- A bundle of wires, about 8.5 mm thick (two 3.8 mm cables and twelve wires of 1.1 to 1.3 mm), runs along the axis of a robot's forearm and twists as the forearm turns ±210°. One of these parts at each end anchors it with a cable tie.
- Datum: the forearm's axis and a flat face square to it.
- Fixing: two M3 threads in the face, 24 mm below the axis and 10 mm apart.
- The bundle should lie within 3 mm of the axis and be tied about 21 mm from the face.
- Room: at one end, everything must pass inside a 60 mm bore round the axis.
- Edges must not cut wires or tie.
- 600 a year.

This is a small angle of 1.5 mm DC01, laser-cut, bent, tumbled to take off the burrs, and zinc plated. The load is only the twist of some wires, so thin sheet is enough.

The screw holes lie 19 mm from the web's outer face. With the threads 24 mm below the axis, that face stands 5 mm below it, and an 8.5 mm bundle resting on it has its centre 5 − 8.5/2 = 0.75 mm off the axis, within the 3 mm allowed. With 15 mm the foot would be 4 mm shorter, but the bundle's centre would lie 9 − 8.5/2 = 4.75 mm off the axis. That misses the 3 mm allowed by 1.75 mm, and the wires would swing round as they twist.

The web is 30 mm long, which leaves 9 mm beyond the tie. It is 18 mm wide. The foot ends 28.2 mm below the axis, so its corners lie at √(28.2² + 9²) = 29.6 mm and just pass the 60 mm bore. There is no notch for the tie, so it must be pulled tight.

The model, in CadQuery:

```python
"""Tie bracket. The flat face is z = 0; +x is up, and the forearm's axis runs along z at x = 5."""

import cadquery as cq

CLEAR = {3: 3.4, 4: 4.5, 5: 5.5, 6: 6.6, 8: 9, 10: 11}

# An angle: the foot lies on z = 0 toward -x, the web's outer face is x = 0.
thick = 1.5
wide = 18
high = 30
screw = 3
pitch = 10

BRACKET_BACK = 19  # from the web's outer face to the screw holes; brings the bundle to the axis

foot = max(BRACKET_BACK + 1.4 * screw, 5.2 * thick)
section = [(-foot, 0), (0, 0), (0, high), (-thick, high), (-thick, thick), (-foot, thick)]

piece = (
    cq.Workplane("XZ")
    .polyline(section)
    .close()
    .extrude(wide / 2, both=True)
    .edges("|Y and <Z and >X")
    .fillet(2 * thick)
    .edges(cq.selectors.NearestToPointSelector((-thick, 0, thick)))
    .fillet(thick)
)

result = (
    piece.copyWorkplane(cq.Workplane("XY", origin=(0, 0, thick)))
    .pushPoints([(-BRACKET_BACK, s * pitch / 2) for s in (1, -1)])
    .hole(CLEAR[screw])
)
```
